- Holds two flat sheets 40 mm apart in a drone's electronics bay. Half of them stand between the structural plates, half between the power board and the deck above it.
- Each end takes an M3 screw that reaches 5.5 to 6 mm past the sheet's face.
- Load: the clamp force of the screws, about 1 kN, and rotor vibration.
- Cables run close by, so it should be slim: 8 mm across at most.
- Needed: 2,400 a year.

This is a plain post: 6 mm aluminium bar, turned to 40 mm between faces. The length matters most, because it sets the gap between the sheets, so both ends are faced.

Each end has an M3 thread 7 mm deep, which takes the longest screw with 1 mm to spare. The core hole runs 1 mm deeper to give the tap room. The two threads leave solid metal in the middle.

Round the thread 1.5 mm of wall remains. That ring has 21 mm² of section, so 1 kN of clamp force presses it with 47 MPa, far below the alloy's 276 MPa yield. The round shape has no flats for a spanner; the screws are tightened from both ends.

The part in OpenSCAD (millimetres):

```openscad
// Spacer.

$fn = 96;

PITCH = 0.5;
CORE = 2.5;
PLATE_GAP = 40;
SPACER_D = 6;
THREAD_D = 3;
SPACER_THREAD = 7;
eps = 0.01;

module bore(d, depth) {
    translate([0, 0, -eps])
        cylinder(d = d, h = depth + eps);
}

// A blind thread, with its core hole two pitches deeper.
module tapped(d, depth) {
    bore(d, depth);
    bore(CORE, depth + 2 * PITCH);
}

difference() {
    cylinder(d = SPACER_D, h = PLATE_GAP);
    tapped(THREAD_D, SPACER_THREAD);
    translate([0, 0, PLATE_GAP])
        rotate([180, 0, 0])
            tapped(THREAD_D, SPACER_THREAD);
}
```
